Needed: the part that clamps a pusher propeller on its motor and rounds off the tail of the hub. 40 a year.

- The motor has an M8 × 1.25 stud. With the propeller on, 10 mm of it stands out.
- The hub is 22 mm across with a flat rear face.
- Friction alone drives the propeller, with a peak torque of 0.75 N·m. Thrust, up to 30 N, presses the hub toward the motor.
- It turns at 10,000 rpm, so it must run true.
- Users take the propeller off in the field and carry only a plain 4 mm bar for it.
- It works outdoors, in the open air behind the aircraft.

At 10,000 rpm the thread and the outside have to share one axis. A part turned from bar does that, and aluminium 6061-T6 keeps it light; anodising protects it.

The base is 18 mm across, inside the 22 mm hub, and presses on 204 mm² round the stud. To drive 0.75 N·m by friction between hub and motor, at a mean radius of 7.5 mm and with a coefficient of 0.2, the clamp force must be 500 N. An M8 thread gives that with about 0.8 N·m on the bar.

The thread is 12 mm deep for the 10 mm of stud, so the nut meets the hub before the stud bottoms. The core is drilled to 15 mm and its point ends at 17 mm.

The bar's cross hole is centred at 20 mm and goes right through, which keeps the balance. It is 4.2 mm across: a 4 mm hole has no play for a 4 mm bar, and anodising narrows it further, so the bar may not go in. The wider hole leaves 0.9 mm of metal above the core's point. The side is straight for 23 mm, past the hole, then curves to a tip of 3 mm radius at 36 mm.

The model, in CadQuery:

```python
"""Spinner nut."""

from math import radians, tan
import cadquery as cq

STUD = (8, 22)
SPINNER = (18, 36)

SPINNER_NOSE, SPINNER_BAND = 3, 23  # tip radius, straight band at the base
SPINNER_HOLE, SPINNER_THREAD, TOMMY = 15, 12, (4.2, 20)
SPINNER_ARC = ((SPINNER[1] - SPINNER_BAND - SPINNER_NOSE) ** 2 + SPINNER[0] ** 2 / 4 - SPINNER_NOSE ** 2) / (SPINNER[0] - 2 * SPINNER_NOSE)
_SHARE = SPINNER_ARC / (SPINNER_ARC - SPINNER_NOSE)
SPINNER_BLEND = ((SPINNER[0] / 2 - SPINNER_ARC) * (1 - _SHARE), SPINNER_BAND + (SPINNER[1] - SPINNER_NOSE - SPINNER_BAND) * _SHARE)

r, length = SPINNER[0] / 2, SPINNER[1]
core = (STUD[0] - 1.25) / 2
spinner = (
    cq.Workplane("XZ")
    .moveTo(0, length)
    .lineTo(0, SPINNER_HOLE + core * tan(radians(31)))
    .lineTo(core, SPINNER_HOLE)
    .lineTo(core, SPINNER_THREAD)
    .lineTo(STUD[0] / 2, SPINNER_THREAD)
    .lineTo(STUD[0] / 2, 0)
    .lineTo(r, 0)
    .lineTo(r, SPINNER_BAND)
    .radiusArc(SPINNER_BLEND, -SPINNER_ARC)
    .radiusArc((0, length), -SPINNER_NOSE)
    .close()
    .revolve(360, (0, 0, 0), (0, 1, 0))
)
tommy_hole = cq.Workplane("YZ", origin=(0, 0, TOMMY[1])).circle(TOMMY[0] / 2).extrude(2 * r, both=True)
spinner = spinner.cut(tommy_hole)  # for a 4 mm tommy bar, with play

result = spinner
```
